A pipette's air cushion has to be sealed round a polished steel piston, 4.02 mm across, that slides up to 11.8 mm with no more than 1 N of drag. The seal sits in a pocket 9 mm wide and 3.85 mm deep, over a 4.9 mm air chamber; a flat retainer with a 4.12 mm bore closes the pocket from above, and must land on its own shelf, not on rubber. The air pulls with only about 0.3 kPa, but the seal mustn't shift with the piston, since 0.02 mm of movement is already 1 µL; it is greased, taken out by hand and steamed at 121 °C for 20 minutes, and the yearly need is 50,000.

With 0.3 kPa there is no pressure to push a lip against the piston, so it must seal by its own spring. I chose a U-shaped section, open towards the air chamber. Its inner lip is 3.82 mm across when free and bends 0.1 mm a side on the piston. A leg that bends drags less than a solid ring squeezed as far.

The outer leg must stay put, so it is thicker, about 0.97 mm against 0.82 mm, and is pressed in by 0.2 mm a side, which grips the pocket harder than the lip grips the piston.

A 1 mm heel joins the legs and lies against the retainer. The heel's bore clears the piston by 0.15 mm, which leaves the rubbing to the lip. At 3.6 mm high, the seal leaves 0.25 mm free, so the retainer reaches its shelf.

A peroxide-cured FKM stands the steam. The mould parts at the heel, which keeps flash off the lips.

The part in build123d (millimetres):

```python
"""Lip seal."""

from build123d import *

PISTON_D = 4.02
SEAL_D = 9
SEAL_L = 3.6


def polygon(plane, *points):
    """A sketch through points (u, v), or (u, v, corner radius)."""
    with BuildSketch(plane) as sketch:
        Polygon(*[p[:2] for p in points], align=None)
        for p in points:
            if len(p) == 3:
                fillet(sketch.vertices().sort_by_distance((*p[:2], 0))[0], p[2])
    return sketch.sketch


def spin(*points, at=(0, 0), mode=Mode.ADD):
    """Revolves a profile of (radius, height) points about an upright axis."""
    return revolve(Pos(*at) * polygon(Plane.XZ, *points), Axis((*at, 0), (0, 0, 1)), mode=mode)


inner, outer, heel = PISTON_D / 2, SEAL_D / 2, SEAL_L - 1
with BuildPart() as part:
    spin((inner + 0.05, 0.3), (inner + 0.7, 0.3), (inner + 0.95, heel, 0.25), (outer - 0.85, heel, 0.25), (outer - 0.75, 0), (outer, 0), (outer + 0.2, 0.4), (outer + 0.2, 0.8),
         (outer - 0.05, SEAL_L), (inner + 0.15, SEAL_L), (inner + 0.15, heel), (inner - 0.1, 0.7), (inner - 0.1, 0.45))

result = part.part
```
